An M5 screw carries a small guide wheel on an acrylic plate, and its clamping force of about 3 kN must not reach the acrylic. Design what goes between them.

Take the plate's front face as datum. The plate is 10 mm thick with a 15.2 mm hole. On the front, the wheel's steel spacer stands on this piece with a foot 14 mm across. At the back come a washer of 15 mm and a lock nut. Nothing else is near on that side.

The wheel adds about 30 N along the screw, and the piece must not work loose in its hole. The machine is a foam cutter in a dry workshop. It has 8 of these, so 96 a year.

The clamping path has to be steel from spacer to nut. The body is 15 mm across and 10 mm long, flush with the plate's front. Its 0.4 mm lead-in leaves a flat of 14.2 mm, so the spacer's 14 mm foot stands wholly on steel. With a 5.2 mm bore the contact is 133 mm², and 3 kN gives 23 MPa.

In the 15.2 mm hole there is 0.1 mm all round for epoxy, which holds the bush without straining the acrylic. A flange 18 mm across and 2 mm thick sets the depth from the back and gives the washer a steel seat.

It is turned from free-cutting steel bar and zinc plated.

The part in build123d (millimetres):

```python
"""Axle bush. z = 0 is the plate's back face, where the flange seats; the plate's front face, the brief's datum, is at z = 10."""

from collections import namedtuple
from build123d import *

ACRYLIC_T = 10
BEARING_625 = (5, 16, 5)
Axle = namedtuple("Axle", "number bearing seat shoulder clip bore nose nose_l foot pilot throw")
M5_AXLE = Axle(625, BEARING_625, 15.93, 13.5, 16.8, 5.2, 8, 5, 14, 10, 0.75)
LEAD_IN = 0.4
Bush = namedtuple("Bush", "d bore flange")
AXLE_BUSH = Bush(15, M5_AXLE.bore, 18)
BUSH_FLANGE = 2


def half_section(*points):
    """The (radius, z) outline of a piece that is turned about z."""
    with BuildSketch(Plane.XZ) as section:
        Polygon(*points, align=None)
    return section.sketch


def turned(*points):
    with BuildPart() as round_piece:
        revolve(half_section(*points), Axis.Z)
    return round_piece.part


size = AXLE_BUSH

bore, body, rim = size.bore / 2, size.d / 2, size.flange / 2

result = turned((bore, -BUSH_FLANGE), (rim, -BUSH_FLANGE), (rim, 0), (body, 0), (body, ACRYLIC_T - LEAD_IN), (body - LEAD_IN, ACRYLIC_T), (bore, ACRYLIC_T))
```
